- Ties a carrying handle's backing plate to the machine's base, behind a weak strip of cabinet wall.
- Datum: the wall's inner face, at the strip's centre line and the base's top.
- Wall: 1.21 mm steel. The strip is 9 mm wide between two air openings; the grille frames in them stand 4.8 mm to each side of the centre line.
- Top: meets the lower edge of the 2.66 mm backing plate, 169.5 mm up.
- Foot: an M4 × 8 screw with an 8 mm head comes up through the 1.52 mm base. The base's edge is folded down, and that fold's inner face lies 0.3 mm inside the datum.
- A notch in the bed plate leaves 17.9 mm from the wall and 11.9 mm along it.
- Load: 150 N in tension when the machine is carried.
- Dry side of the cabinet, some condensation.
- Quantity: 3,000 a year.

Tension hardly matters: 150 N on 15.9 × 7.9 mm is 1.2 MPa. The section follows from the thread and the space around it.

**Thickness, 7.94 mm.** The bar has to fit between the grille frames, 9.6 mm apart, and clears each by 0.8 mm. An M4 thread in its end still has 2 mm of steel on either side.

**Width, 15.88 mm.** This puts a central screw 7.9 mm from the wall, so its head clears the base's fold by 3.6 mm. In a square 7.94 mm bar the screw would sit 4 mm from the wall and its head would hit the fold.

**Length, 169.5 mm,** from base to backing plate, so the bar can be welded to both plate and wall and the thin strip doesn't carry the lift alone.

S235 flat bar welds readily to the cabinet's sheet and needs only sawing. The foot is drilled 11 mm deep and tapped for 8 mm; the screw uses 6.5 mm of that. It is powder-coated with the cabinet.

The part in FreeCAD (millimetres):

```python
"""Wall strut. The origin is the centre of its foot, 7.94 mm in from the wall's inner face; X runs square to the wall, Z up."""

import FreeCAD as App
import Part
from FreeCAD import Vector

THICK = 1.52
FOOT_H = 20
DECK = FOOT_H + THICK
HANDLE_Z = 226
BACKING_H = 70
STRUT_W = 15.875
STRUT_T = 7.938
STRUT_TAP = 8
STRUT_DRILL = 11
STRUT_L = HANDLE_Z - BACKING_H / 2 - DECK

strut = Part.makeBox(STRUT_W, STRUT_T, STRUT_L, Vector(-STRUT_W / 2, -STRUT_T / 2, 0))
strut = strut.cut(Part.makeCylinder(4 / 2, STRUT_TAP))  # M4
strut = strut.cut(Part.makeCylinder(3.3 / 2, STRUT_DRILL))

result = strut
Part.show(result)
```
